Each heat sink has to carry its part number and a code that can be scanned when the server is open.

- The place is the front of a small fin block: a flat, nickel-plated aluminium face, 33 mm wide and 20.5 mm high, with its two upper corners rounded to 2.5 mm.
- Nothing may stand out more than 0.8 mm from that face, or it would pass the edge of the base.
- The face can reach 85 °C, in a steady stream of air along it.
- It goes on last, after soldering and washing, and should stay for the life of the server.
- 100,000 a year, each with its own print.

Individual print on every sink favours a self-adhesive label over marking the fin itself. Polyester film keeps its shape at 85 °C, and since the label goes on last it never sees the solder oven or the wash.

It measures 25 × 13 mm. Centred on the 33 × 20.5 mm face, that leaves about 4 mm around it, so hand placement can wander without an edge hanging over the fin or its rounded corners. At 0.1 mm thick it is far inside the 0.8 mm allowed.

The corners are rounded to 0.5 mm, because a sharp corner is where the air stream would start to lift it. The shape is cut on a steel-rule die.

CAD program (CadQuery, mm):

```python
"""Label."""

import cadquery as cq

LABEL_L, LABEL_H, LABEL_T, LABEL_R = 25, 13, 0.1, 0.5

result = (
    cq.Workplane("XY")
    .rect(LABEL_L, LABEL_H)
    .extrude(LABEL_T)
    .edges("|Z")
    .fillet(LABEL_R)
)
```
